A camera head turns on a fixed upright spindle, and this part clamps a worm wheel, spacers and two bearing inner rings down on it. Heights are from the top of the wheel's hub, which is 38 mm across with a 25 mm bore. The spindle has an M24 × 1.5 thread up to 8 mm, cut through on one side by an 8 mm keyway. An encoder head stands 24 mm from the axis beside the part, and a bridge crosses 13 mm above the hub, fitted later. The part can be reached only from above for tightening; a hex key also reaches its rim from one side, where the head's case is still open. It must not work loose in years of driving over rough ground, and holds the 15 kg head down against jolts taken as 500 N. The need is 150 a year.

The encoder head rules out a hexagon with a spanner round it, so this is a round nut turned from steel C45 and blackened. It is tightened from above with a face spanner in two 3 mm holes on a 32 mm circle.

The outside is 40 mm: it covers the whole 38 mm hub and stays 4 mm clear of the encoder. The height of 7 mm keeps it just below the spindle's end and 6 mm under the bridge. That gives more than four turns of thread, ample for 500 N even with the keyway cut through them.

A radial M4 set screw locks it. The thread's friction alone could let go under vibration.

The part in build123d (millimetres):

```python
"""Pan nut."""

import math
from build123d import *

CUT = Mode.SUBTRACT
UP = (0, 0, 1)
EAST = (1, 0, 0)
NORTH = (0, 1, 0)


def cos(angle):
    return math.cos(math.radians(angle))


def sin(angle):
    return math.sin(math.radians(angle))


def polar(radius, angle):
    return radius * cos(angle), radius * sin(angle)


def spot(x, y, z, way=UP):
    """A place whose z points the given way: out of a hole, or from a screw's tip to its head."""
    return Location(Plane((x, y, z), x_dir=NORTH if abs(way[0]) > 0.99 else Vector(EAST) - Vector(way).normalized() * Vector(way).normalized().X, z_dir=way))


def circle_of(count, radius, z, way=UP, start=0):
    return [spot(*polar(radius, start + 360 * k / count), z, way) for k in range(count)]


def outline(points, plane=Plane.XY):
    """A closed sketch through the points; a third number rounds that corner."""
    if sum(a[0] * b[1] - b[0] * a[1] for a, b in zip(points, points[1:] + points[:1])) < 0:
        points = points[::-1]
    with BuildSketch(plane) as sketch:
        Polygon(*[p[:2] for p in points], align=None)
        for x, y, radius in [p for p in points if len(p) == 3]:
            fillet(sketch.vertices().sort_by_distance((x, y, 0))[0], radius)
    return sketch.sketch


def rounds(places, d, start, end, mode=Mode.ADD):
    """Cylinders along the z of each place."""
    with Locations(*[place * Pos(0, 0, (start + end) / 2) for place in places]):
        Cylinder(d / 2, abs(end - start), mode=mode)


def drill(places, d, depth, below=0):
    rounds(places, d, -below - depth, -below, CUT)


def bevelled(profile):
    """A turned profile (r, z); a third number chamfers that corner."""
    points = []
    for before, here, after in zip(profile[-1:] + profile[:-1], profile, profile[1:] + profile[:1]):
        if len(here) == 2:
            points.append(here)
            continue
        for other in (before, after):
            part = here[2] / math.dist(here[:2], other[:2])
            points.append((here[0] + (other[0] - here[0]) * part, here[1] + (other[1] - here[1]) * part))
    return points


def turned(profile, mode=Mode.ADD):
    revolve(outline(bevelled(profile), Plane.XZ), Axis.Z, mode=mode)


PAN_NUT, PAN_NUT_LOCK = [(12, 0), (20, 0, 0.5), (20, 7, 0.5), (12, 7)], spot(*polar(20, -60), 3.5, (*polar(1, -60), 0))

with BuildPart() as nut:
    turned(PAN_NUT)
    drill(circle_of(2, 16, 7), 3, 7)  # for a face spanner
    drill([PAN_NUT_LOCK], 4, 9)

result = nut.part
```
